Filtered, humid air comes back into an incubator's chamber through this part, low in the rear wall.

Distances in mm along its axis, from the wall's inner face, positive outward:

- The wall is 1.5 thick stainless steel with an 8.1 hole; the joint must be tight and permanent.
- A heater and insulation follow, up to 27.5.
- A silicone hose, 6.3 bore and 10 outside, is pushed on by hand over 12. It needs a few millimetres clear of the insulation and turns downward soon after, so nothing may reach past 56.
- Inside, the air should leave at least 10 clear of the wall.
- Flow: 6 L/min from the pump, with short bursts of up to 38 L/min of gas on top.
- Humid at 37 °C; 145 °C dry during sterilising.
- 1,000 a year.

Nothing here needs more than a piece of stock tube: 304L, 8 mm outside with a 1 mm wall, sawn to 62 mm, deburred by tumbling and welded into the wall. The same grade as the wall welds cleanly and bears the heat.

The length is a sum. Inside the chamber 16 mm stands clear. Then come 1.5 mm of wall and 44.5 mm outside, so the tube ends at 46. The hose covers the last 12 mm and stops 6.5 mm short of the insulation.

The hose stretches from 6.3 to 8 mm, which grips at this low pressure without a barb. The 6 mm bore gives 28 mm², so the pump's 6 L/min moves at 3.5 m/s.

CAD program (OpenSCAD, mm):

```openscad
// Return tube. z = 0 is the end that takes the hose, 46 outside the wall's inner face; z runs into the chamber.

$fn = 96;

TUBE_D = 8;
OUTLET_L = 62;

eps = 0.01;

outer = TUBE_D;
bore = TUBE_D - 2;
length = OUTLET_L;

module rod(d, z0, z1) {
    translate([0, 0, z0])
        cylinder(d = d, h = z1 - z0);
}

difference() {
    rod(outer, 0, length);
    rod(bore, -eps, length + eps);
}
```
